The first disc of a drum impeller takes its torque from a rubber coupling and passes it to a row of blades. Datum is the disc's face on the motor side. From there toward the motor extends the boot, 10 mm long, with a free section of a 10 mm circle and four lobes at 90 degrees, 5.6 mm wide and reaching 6.6 mm from the axis. On the other side, twelve curved blade tips, 0.88 mm thick, end 2 mm from the datum. Their centreline runs from 8.8 mm to 12.1 mm radius, setting out radially and bending in one arc to end 2.2 mm off that line, counter-clockwise as seen from the blades, and they must be fixed for good. Torque at a stall is 0.16 N m. The disc turns in seawater inside a 30 mm bore, and 20,000 a year are wanted.

I make it in PBT-GF30, which is stiff and hardly swells in water, and weld the tips by ultrasound. The blade row must then be the same plastic. At a stall each tip carries only 0.16 N m / 10.5 mm / 12 = 1.3 N.

The disc is 26 mm across, which covers the blades and leaves 2 mm to the bore all round. It is 3 mm thick: twelve pockets, 1 mm deep and 0.98 mm wide, locate the tips, and 2 mm of floor remains behind them.

A hub 10 mm long surrounds the boot. Its socket follows the four lobes, 0.2 mm tighter than the free rubber at the bottom and 0.1 mm at the mouth, so the boot stays in by its own squeeze. The outside follows the lobes too, which keeps the wall even at 1.6 to 1.8 mm. Disc and hub come from one injection mould, with draft inside and out.

The model, in CadQuery:

```python
"""Drive disc right."""

from math import atan2, cos, degrees, radians, sin, sqrt, tan
import cadquery as cq

DRAFT = 0.5
SLOPE = tan(radians(DRAFT))
IMPELLER_R = 13
DISC_T = 3
BLADES = 12
ROW_PITCH = 46
BLADE_IN, BLADE_OUT, BLADE_ROOT, POCKET = (8.8, 0), (11.9, 2.2), 1.65, 1  # forward-curved
BLADE_L = ROW_PITCH - DISC_T + POCKET
HUB_L = 10
BOOT_T = 1.5


def blade_pockets():
    """Where the tips of the next row are welded into a disc; drawn as welded, without the ridges that melt"""
    thickness = BLADE_ROOT - 2 * BLADE_L * SLOPE + 0.1
    # the camber leaves BLADE_IN radially
    dx, dy = BLADE_OUT[0] - BLADE_IN[0], BLADE_OUT[1] - BLADE_IN[1]
    camber_r = (dx**2 + dy**2) / (2 * dy)
    half = atan2(dy, dx)
    middle = (BLADE_IN[0] + camber_r * sin(half), BLADE_IN[1] + camber_r * (1 - cos(half)))
    pocket = (
        cq.Workplane("XY", origin=(0, 0, DISC_T))
        .moveTo(*BLADE_IN)
        .threePointArc(middle, BLADE_OUT)
        .wire()
        .offset2D(thickness / 2)
        .extrude(-POCKET)
    )
    return cq.Workplane("XY").polarArray(0, 0, 360, BLADES).eachpoint(pocket.val())


def lobes(grow, z):
    """The four-lobed section that boot and hub share, widened all round by grow."""
    core_r = 3.4 + grow
    lobe_r = 1.2 + grow
    lobe_x = 5 - 1.2
    # half the angle that a lobe takes out of the core circle
    x = (core_r**2 - lobe_r**2 + lobe_x**2) / (2 * lobe_x)
    half = degrees(atan2(sqrt(core_r**2 - x**2), x))

    def polar(r, angle):
        return (r * cos(radians(angle)), r * sin(radians(angle)))

    section = cq.Workplane("XY", origin=(0, 0, z)).moveTo(*polar(core_r, 45 - half))
    for angle in (45, 135, 225, 315):
        section = section.threePointArc(
            polar(lobe_x + lobe_r, angle), polar(core_r, angle + half)
        ).threePointArc(polar(core_r, angle + 45), polar(core_r, angle + 90 - half))
    return section.close().val()


def drafted_lobes(grow, end_grow):
    return cq.Workplane(obj=cq.Solid.makeLoft([lobes(grow, 0), lobes(end_grow, -HUB_L)]))


hub_grow = 2 * BOOT_T + 0.2
bore_grow = BOOT_T - 0.1

disc = (
    cq.Workplane("XY")
    .circle(IMPELLER_R)
    .extrude(DISC_T)
    .union(drafted_lobes(hub_grow, hub_grow - HUB_L * SLOPE))
    .cut(drafted_lobes(bore_grow, bore_grow + HUB_L * SLOPE))
    .cut(blade_pockets())
)

result = disc
```
